A toy quadcopter's body needs a top that closes over its electronics and stiffens four diagonal arms. Measure from the craft's centre, with z = 0 at the joint with the lower shell, u along an arm and v across it.
- Joint outline, half-width v: 24.7 at u 24.7; 16.4 at u 42; 12.9 at u 61; 9.4 at u 81.
- The arm's cover ends at u 83, where a separate pod cover begins.
- Tabs on the lower shell locate the flanks: they stand up to z 1.4, from 1.2 to 2.3 mm inside the joint outline, at u 31, 42 and 69.
- Screws of 1.4 x 6 mm come from below. At u 78, v ±6.2 their heads seat at z -1.5, and pod cover ears fill z 0 to 1.1. At u 30 heads seat at z 5, in posts with a 3.3 mm recess from z 7 to 6.2.
- Leads arch to z 10 over the flight board, which needs air.
- A slide switch, top at z 0, centred at x 3, y 31.4, must not lift out.
- Large shells under 0.9 mm don't fill. 100,000 a year.

The top is what the buyer sees, so it is ABS from a cavity with a fine matt texture, parted at the joint, with 0.9 mm walls to save mass. The ribs and the bosses' walls are 0.9 to 1.3 mm thick where they meet that skin; over about 0.5 mm they leave sink marks, which a polish would show and the texture hides. The flanks lean 5° or more, so it still draws; it stops at the slots and the pod joints, whose faces lean only 1°. The designers of the pod covers and the lower shell are asked for the same texture, so that the outside matches.

A low dome, 16.3 mm high in the middle, clears the leads with room to spare. From it the arms fall away to the pod joints. Closed over the lower shell, they make box sections.

Three 3.1 mm bosses an arm take the screws. The two outer ones stop at z 1.1, so that they clamp the pod cover's ears. The root boss reaches down to z 6.2 and sits in its post, which locates it sideways. Short ribs tie the outer bosses to the flanks.

Four slots in each flank, about 1.4 mm wide, let air pass and are drawn with the mould, so they need no slides. Two ribs end 0.1 mm above the switch and hold it down.

CAD program (build123d, mm):

```python
"""Upper shell. A fine matt texture outside hides the sink marks over its ribs and bosses."""

import math
from copy import deepcopy
from functools import cache
from build123d import *

ROTOR_PITCH = 160
REACH = ROTOR_PITCH / math.sqrt(2)
ARMS = {"front right": 225, "front left": 315, "rear left": 45, "rear right": 135}
WALL = 0.9
DRAFT = 1.5
LEAD_IN = 0.3
STATIONS = [
    (24.7, 24.7, 18.7, 18.7, 0.5, 18.6, 18.6),
    (31, 20.2, 25.8, 13.5, 0.5, 26.2, 13.8),
    (42, 16.4, 39, 9.4, 0.48, 39.3, 10.3),
    (53, 14.3, 51.5, 6.8, 0.48, 51.7, 8.5),
    (61, 12.9, 60, 5.4, 0.5, 60.1, 7.4),
    (69, 11.5, 68, 4.2, 0.53, 68.2, 6.8),
    (81, 9.4, 80.3, 2.8, 0.62, 80.4, 5.9),
    (91, 8.9, 91, 2.9, 0.68, 91, 5.7),
    (99, 11.2, 101, 5.6, 0.7, 100.2, 8.2),
    (106, 13.7, 107.2, 9, 0.7, 106.6, 11.4),
    (114, 14.7, 114, 10.8, 0.7, 114, 12.6),
    (121.4, 12.8, 119.6, 9.4, 0.7, 120.3, 10.9),
    (127.3, 7.4, 123.8, 5.4, 0.7, 125.1, 6.3),
    (129.5, 0, 125.3, 0, 0.7, 126.8, 0),
]
BELLY_FULLNESS = 0.7
FLANK_LEAN = 0.09  # the flanks' slope at the seam
DECK = 5.6  # top of the pods
CROWN_R, CROWN_TOP, CROWN_STEP = 24.5, 16.3, 0.35
BACK = [(CROWN_R + 0.7, 14.3), (45, 12.6), (62, 10.7), (83, 7.9), (96, 6.1), (104, DECK)]  # radius, height of the arms' upper facets
BELLY_BLEND = 14
BELLY, KEEL = 14, 8  # depth of the body and of the arms
BELLY_STEP = (55, 70)  # radii between which the belly rises to the arms
COVER_JOINT = 83  # where the upper shell meets a pod cover
JOINT_GAP = 0.1
VENT_COUNT, VENT_PITCH, VENT_WIDTH = 4, 3.6, 1.4
UPPER_VENT = (46.6, 12.4, 4, 108)  # u, v, length, angle of the first slot
RIB_STATIONS = (1, 2, 5)
RIB_DEPTH = 2.3
SCREW_L = 6
PILOT_D = 1.1
BOSS_D = 3.1
ARM_SCREW = (78, 6.2)  # u, v
ROOT_SCREW = 30
ROOT_JOINT = 6.2
ARM_SEAT = -1.5
ROOT_SEAT = 5
EAR = 1.1  # thickness of what lies between a post and its boss
SWITCH_X = 3
SWITCH_Y = 31.4


def turned(profile):
    """A solid of revolution about Z through (radius, height) corners."""
    return Solid.revolve(Face(Wire.make_polygon([(r, 0, z) for r, z in profile])), 360, Axis.Z)


def slope(degrees):
    return math.tan(math.radians(degrees))


def boss(d, tip, root):
    """A drafted round boss, d across at its tip."""
    return turned([(0, tip), (d / 2, tip), (d / 2 + abs(root - tip) * slope(1), root), (0, root)])


def bore(d, mouth, end, lead=LEAD_IN):
    """The room of a plain hole with a lead-in at its mouth."""
    step = math.copysign(lead, end - mouth)
    return turned([(0, mouth), (d / 2 + lead, mouth), (d / 2, mouth + step), (d / 2, end), (0, end)])


def tapered(outline, wide, narrow, angle=DRAFT):
    """An outline drawn from one height to another, leaning in by angle."""
    face = outline.faces()[0].moved(Location((0, 0, wide)))
    face = face if face.normal_at().Z * (narrow - wide) > 0 else -face
    return Solid.extrude_taper(face, (0, 0, narrow - wide), angle) if angle else Solid.extrude(face, (0, 0, narrow - wide))


def oblong(length, width, radius=0, at=(0, 0)):
    with BuildSketch() as outline:
        with Locations(at):
            RectangleRounded(length, width, radius) if radius else Rectangle(length, width)
    return outline.sketch


def fin(length, width, tip, root, at=(0, 0), radius=0):
    """A drafted block or rib, length x width at its tip."""
    more = abs(tip - root) * slope(1)
    if radius:
        return Solid.make_loft([Pos(0, 0, z) * oblong(length + 2 * m, width + 2 * m, radius + m, at).wire() for z, m in ((root, more), (tip, 0))], ruled=True)
    block = Solid.make_wedge(length + 2 * more, abs(tip - root), width + 2 * more, more, more, length + more, width + more)
    return Pos(*at, root) * Rot(math.copysign(90, tip - root), 0, 0) * Pos(-length / 2 - more, 0, -width / 2 - more) * block


def prism(corners, width, plane=Plane.XZ):
    """A polygon in a plane, drawn out to both sides."""
    face = Face(Wire.make_polygon([plane.from_local_coords((a, b, -width / 2)) for a, b in corners]))
    return Solid.extrude(face, plane.z_dir * width)


def pattern(shapes, places):
    return [place * shape for place in places for shape in shapes]


def both(u, v):
    return [Pos(u, v), Pos(u, -v)]


def between(rows, x):
    """The value at x on the straight lines through rows."""
    for (x0, y0), (x1, y1) in zip(rows, rows[1:]):
        if x <= x1:
            return y0 + (y1 - y0) * max(x - x0, 0) / (x1 - x0)
    return rows[-1][1]


ON_ARMS = [Rot(0, 0, angle) for angle in ARMS.values()]


def flank(station, side, inset, t):
    """A point of the flank's section at a station, from the seam (t = 0) to the crease (t = 1), inset from the outside."""
    seam = Vector(station[:2])
    crease, full = (Vector(station[2:4]), station[4]) if side > 0 else (Vector(station[5:]), BELLY_FULLNESS)
    height = between(BACK if side > 0 else list(zip(BELLY_STEP, (BELLY, KEEL))), crease.length)
    run, knee = (crease - seam).length, full * height
    inward, up = (2 * t * (1 - t) * a + t * t * b for a, b in ((FLANK_LEAN * knee, run), (knee, height)))
    way = Vector(*((1 - 2 * t) * a + t * b for a, b in ((FLANK_LEAN * knee, run), (knee, height)))).normalized()
    return seam + (crease - seam) / run * (inward + inset * way.Y) + Vector(0, 0, side * (up - inset * way.X))


def rail(half):
    """The line from one pod's tip, past the waist, to the next, through one point a station."""
    steps = [math.dist(a[:2], b[:2]) for a, b in zip(STATIONS, STATIONS[1:])]
    along = [sum(steps[:k]) for k in range(len(STATIONS))]
    points = half[::-1] + [Vector(p.Y, p.X, p.Z) for p in half[1:]]
    pace = (half[-1] - half[-2]).length / steps[-1]
    return Edge.make_spline(points, [Vector(0, pace), Vector(-pace, 0)], parameters=[along[-1] - s for s in along[::-1]] + [along[-1] + s for s in along[1:]], scale=False)


def lens(side, inset, arc):
    """A sector of the body of revolution that gives the arms' upper facets, or the belly."""
    rim, past = REACH + 25, -2 * side
    with BuildPart() as body:
        with BuildSketch(Plane.XZ.rotated((0, 0, -arc / 2))):
            with BuildLine():
                if side > 0:
                    back = [(r, z - inset) for r, z in BACK]
                    start, end = (0, back[0][1]), (rim, DECK - inset)
                    Line(start, back[0])
                    Spline(back, tangents=((1, -0.07), (1, 0)))
                    Line(back[-1], end)
                else:
                    start, end = (0, inset - BELLY), (rim, inset - KEEL)
                    FilletPolyline(start, (BELLY_STEP[0] - inset / 5, start[1]), (BELLY_STEP[1] - inset / 5, end[1]), end, radius=BELLY_BLEND)
                Polyline(end, (rim, past), (0, past), start)
            make_face()
        revolve(axis=Axis.Z, revolution_arc=arc)
    return body.part


@cache
def skin(side, inset=0, arc=90):
    """Half of one arm along X, from the middle to the pod's tip (of all four with arc 360). With an inset it is the room inside, which reaches 0.5 past the seam."""
    rows = [[flank(s, side, inset, t) for s in STATIONS] for t in (0, 0.3, 0.6, 0.9, 1.17)]
    rows[0] = [Vector(p.X, p.Y, -0.5 * side if inset else 0) for p in rows[0]]
    rails, turns = [rail(row) for row in rows], [Rot(0, 0, 90 * k) for k in range(4)]
    lid = rail([Vector(p.X, p.Y, 22 * side) for p in rows[-1]])
    quarter = [Shell.make_loft([Wire([edge]) for edge in rails]).face(), Face.make_surface_from_curves(rails[-1], lid)]
    faces = pattern(quarter, turns) + [Face(Wire(pattern([edge], turns))) for edge in (rails[0], lid)]
    return (Solid(Shell(faces)).fix() & lens(side, inset, arc)).solid()


def crown(inset):
    """The low dome in the middle of the upper shell."""
    r, z = CROWN_R - inset, BACK[0][1] - inset
    with BuildPart() as dome:
        with BuildSketch(Plane.XZ):
            with BuildLine():
                TangentArc((0, CROWN_TOP - inset), (r, z + CROWN_STEP), tangent=(1, 0))
                Polyline((r, z + CROWN_STEP), (r + 0.6, z - 0.3), (0, z - 0.3), (0, CROWN_TOP - inset))
            make_face()
        revolve(axis=Axis.Z)
    return dome.part


def four_arms(arm):
    first, *others = (turn * deepcopy(arm.solid()) for turn in ON_ARMS)
    return first.fuse(*others, glue=True)


def flank_ribs(side, stations, tab=False):
    """Ribs up the inside of both flanks of one arm. This shell's have no tab and stop near z 2, above the lower shell's tabs."""
    ribs = []
    for station in (STATIONS[k] for k in stations):
        seam = Vector(station[:2])
        inward = (flank(station, side, 0, 1) - seam)
        plane = Plane(seam, x_dir=(inward.X, inward.Y, 0), z_dir=(inward.Y, -inward.X, 0))
        outer, inner = ([plane.to_local_coords(flank(station, side, inset, t)) for t in ts] for inset, ts in ((WALL / 2, (0.04, 0.2, 0.4, 0.6, 0.8)), (RIB_DEPTH, (0.55, 0.3))))
        foot = [(RIB_DEPTH, -1.4 * side), (WALL + 0.65, -1.4 * side), (WALL + 0.3, 0.2 * side)] if tab else [(RIB_DEPTH, 2 * side)]
        section = prism([(p.X, p.Y) for p in outer[0 if tab else 1:] + inner] + foot, 2, plane)
        rib = section & Plane(seam, x_dir=plane.x_dir) * fin(40, 0.8, -1.5 * side, 17 * side)
        ribs += [rib.solid(), rib.solid().mirror(Plane.XZ)]
    return ribs


def vents(first, wide, narrow):
    """The slots in both flanks of one arm."""
    u, v, length, angle = first
    slot = tapered(oblong(length + 0.3, VENT_WIDTH + 0.3, 0.6), wide, narrow, 1)
    return [Pos(u + k * VENT_PITCH, s * (v - k * VENT_PITCH / 5.5)) * Rot(0, 0, s * angle) * slot for k in range(VENT_COUNT) for s in (-1, 1)]


def beyond_joint(way):
    """All that lies outboard (way 1) or inboard (-1) of the joint at a pod cover, with its gap and draft."""
    u = COVER_JOINT - way * JOINT_GAP / 2
    return prism([(u + way * 3 * slope(1), -3), (u - way * 20 * slope(1), 20), (u + way * 200, 20), (u + way * 200, -3)], 60 if way > 0 else 400)


screws = both(*ARM_SCREW)
with BuildPart() as arm:
    add(skin(1))
    # Two bosses at the arm's end, tied to the flanks, one at its root, and ribs
    fittings = pattern([boss(BOSS_D, EAR, 10)], screws) + pattern([fin(1, 3, EAR, 10)], both(ARM_SCREW[0], ARM_SCREW[1] + 2.5))
    fittings += [Pos(ROOT_SCREW, 0) * boss(BOSS_D, ROOT_JOINT, CROWN_TOP)]
    add(skin(1, WALL).cut(*fittings), mode=Mode.SUBTRACT)
    add(beyond_joint(1), mode=Mode.SUBTRACT)
    add(flank_ribs(1, RIB_STATIONS[1:]))
    add(vents(UPPER_VENT, 14, 1) + pattern([bore(PILOT_D, EAR, ARM_SEAT + SCREW_L + 0.5)], screws), mode=Mode.SUBTRACT)
    add(Pos(ROOT_SCREW, 0) * bore(PILOT_D, ROOT_JOINT, ROOT_SEAT + SCREW_L + 2), mode=Mode.SUBTRACT)
with BuildPart() as shell:
    add(four_arms(arm.part))
    add(crown(0))
    add(crown(WALL), mode=Mode.SUBTRACT)
    # Two ribs hold the switch down
    add([rib for x in (-1.8, 1.8) for rib in (fin(WALL, 6, JOINT_GAP, 16, (SWITCH_X + x, SWITCH_Y + 1.5)) & skin(1, WALL / 2).rotate(Axis.Z, 45)).solids()])

result = shell.part
```
